- Main member of a painting robot's forearm.
- Datum: the centre of the rear clamp, with x forward. Two clamps, each 50 mm long and bored 110 mm, sit at x = 0 and x = 218.
- A 10 mm dowel in the rear clamp, from below at x = 0, must fix reach and roll.
- A wrist head has a 110.3 mm socket, 44 mm deep, with its floor at x = 1,079. A reinforcing ring of the same bore lies from 243 to 390. Both are to be joined permanently.
- Two 9 mm hoses and a 9 mm cable run inside, with slack.
- Wrist and payload: 170 N at x = 1,288. Sag there under 1 mm.
- Every gram counts, because the arm swings quickly.
- Quantity: 50 a year.

Sag and weight govern here. A drawn 6061 tube of 110 x 4 mm fits the clamps without machining and has a second moment of 1.87 million mm⁴. The load acts 1,045 mm beyond the front clamp, so the sag is 170 × 1,045³ / (3 × 69,000 × 1.87 × 10⁶) = 0.5 mm.

Stress at that clamp is only about 5 MPa. The tube can therefore be welded to head and ring, although welding softens this alloy. Steel of the same size would sag less but weigh three times as much.

The tube is sawn to 1,114 mm. It reaches from the socket's floor to 35 mm behind the rear clamp's centre, so that clamp grips over its whole length. The 102 mm inside leaves ample room for the hoses. One 10 mm hole, 35 mm from the rear end, takes the dowel. It is reamed after welding, so that distortion doesn't shift the wrist.

The part in FreeCAD (millimetres):

```python
"""Forearm tube. z runs forward from its rear end, which lies at x = -35 in the brief; x points down here."""

import FreeCAD as App
import Part
from FreeCAD import Vector

PIPE_D, PIPE_WALL, PIPE_FROM = 110, 4, -35
NOSE_TO = 1085
WEST = Vector(-1, 0, 0)

PIPE_L = NOSE_TO - 6 - PIPE_FROM
PIPE_DOWEL = Part.makeCylinder(10 / 2, PIPE_WALL + 1, Vector(PIPE_D / 2, 0, -PIPE_FROM), WEST)  # fixes reach and roll; it is reamed after welding, 1,085 mm behind the wrist head's front face and square to the line through that face's two dowel holes

p = Part.makeCylinder(PIPE_D / 2, PIPE_L)
p = p.cut(Part.makeCylinder(PIPE_D / 2 - PIPE_WALL, PIPE_L))
p = p.cut(PIPE_DOWEL)

result = p
Part.show(result)
```
